A removable stainless cover, 1.5 mm thick, lies over the air cylinders of a packing machine. Please design the short supports that hold it up.

- Each stays on the cover's underside for good and stands loose on an aluminium plate 64.5 mm below, so that the whole cover lifts off.
- Some stand beside cut-outs in that plate; the nearest cut-out edge is 18 mm from the support's axis.
- Load: the cover weighs about 7 kg over all supports, and a hand adds 100 N on any one of them.
- Wiping fluid and ink may reach them.
- Twelve per machine, 30 machines a year: 360.

Strength hardly matters here. A 20 mm tube with a 2 mm wall has 113 mm² of metal, so 110 N makes about 1 MPa. What counts is that the post stands square, welds well and comes cheaply in hundreds of equal lengths.

Twenty millimetres gives a foot broad enough to stand steady on the plate, and still leaves 8 mm of solid plate between the post and the nearest cut-out. The 2 mm wall suits a TIG weld to 1.5 mm sheet; much thinner would burn away at the edge. I choose 304 because the cover is stainless and the joint is then plain.

It is sawn square from tube at 64.5 mm. That length sets the cover's height, so all twelve are cut to one stop. No foot or thread is needed, as the lower end only rests.

The part in FreeCAD (millimetres):

```python
"""Deck post."""

import FreeCAD as App
import Part
from FreeCAD import Vector

SKIN = 1.5
PLATE = 12
HIGH_Z = 750
BASE_Z = HIGH_Z + PLATE
DECK_Z1 = 828
DECK_TOP_Z0 = DECK_Z1 - SKIN
DECK_POST_D = 20
DECK_POST_WALL = 2


def make_deck_post():
    height = DECK_TOP_Z0 - BASE_Z
    tube = Part.makeCylinder(DECK_POST_D / 2, height)
    hole = Part.makeCylinder(DECK_POST_D / 2 - DECK_POST_WALL, height + 2, Vector(0, 0, -1))
    return tube.cut(hole)


result = make_deck_post()
Part.show(result)
```
